Needed: 120 a year of a cross member that ties the two sides of a router's welded base together and helps to carry its turning stations.

- It fits between two side beams, 1820 mm apart and 100 mm high, with its top flush with theirs.
- A post, 100 mm square, stands under its middle. The post stands in turn on the middle of a lower tube of the same section, 1920 mm long, which has feet only beyond its ends.
- On two of every three, two lengthwise members, 100 mm square, butt against its side at 500 mm left and right of the middle. Each brings up to 2 kN down.
- Sag at those points under 0.1 mm, since the stations' axes depend on them.
- All joints are welded all round, and the base then goes through a stress-relief furnace. Indoor use, wood dust.

The member meets flat-walled tubes at its ends, side and underside, so I use a square hollow section of 100 x 100 in S235, sawn to 1820 mm. Flush faces need no notches. Seams on the flats are plain fillet welds. The member's top and bottom walls end over the side beams' rounded corners, of 16 mm radius, where the gap is 3.5 mm at the root and widens outward; these seams are filled as groove welds, in several runs. So are those over the member's own corners, where the gap is smaller.

A 6 mm wall is strong enough, but the member keeps within the allowed sag only if the lower tube has a foot under its middle. Without one, the lower tube gives way under the post, which then bears only 1160 N, and the member sags 0.19 mm under the loads, nearly twice what is allowed. With all ends reckoned free to turn, the sag without the post is 2000 x 410² x (3 x 1820 - 4 x 410) / (6 x 210,000 x 3.12 x 10⁶) = 0.33 mm, and the post takes off 1160 x 410 x (3 x 1820² - 4 x 410²) / (48 x 210,000 x 3.12 x 10⁶) = 0.14 mm. The welded ends help, but I can't count on how much.

So I ask the lower tube's designer for a levelling foot at the middle of the tube under each loaded member: M20, in a plate of 120 x 120 x 20 mm like those under the base's sides, with a 24 mm hole in the tube's underside for the stud. Once the base stands level on its other feet, this one is screwed down until it bears. The post then halves the span to 910 mm, and the load stands 500 mm from it. The bending moment is 2000 x 500 x 410 / 910 = 0.45 kN m, or 7 MPa. The sag under the load is 2000 x 500² x 410² / (3 x 210,000 x 3.12 x 10⁶ x 910) = 0.05 mm, about half of what is allowed.

The side beams close both ends. One 3 mm hole in the underside, 200 mm from an end, vents the tube while it is welded and heated.

The model, in CadQuery:

```python
"""Upper cross tube."""

import cadquery as cq

VENT, VENT_END = 3, 200  # a hole near one end lets the air out of a closed tube while it is welded and stress-relieved
BASE_HALF = 1210
SIDE_BEAM = (300, 100, 8)
CROSS = (100, 100, 6)


def tube(section, length):
    """A hollow section along x."""
    width, height, wall = section
    outer = cq.Workplane("XY").box(length, width, height).edges("|X").fillet(2 * wall)
    inner = (
        cq.Workplane("XY")
        .box(length, width - 2 * wall, height - 2 * wall)
        .edges("|X")
        .fillet(wall)
    )
    return outer.cut(inner)


def vent(section, length):
    """In the lower wall of a tube."""
    width, height, wall = section
    return (
        cq.Workplane("XY", origin=(VENT_END - length / 2, 0, -height / 2))
        .circle(VENT / 2)
        .extrude(wall)
    )


section = CROSS
length = 2 * (BASE_HALF - SIDE_BEAM[0])

result = tube(section, length).cut(vent(section, length))
```
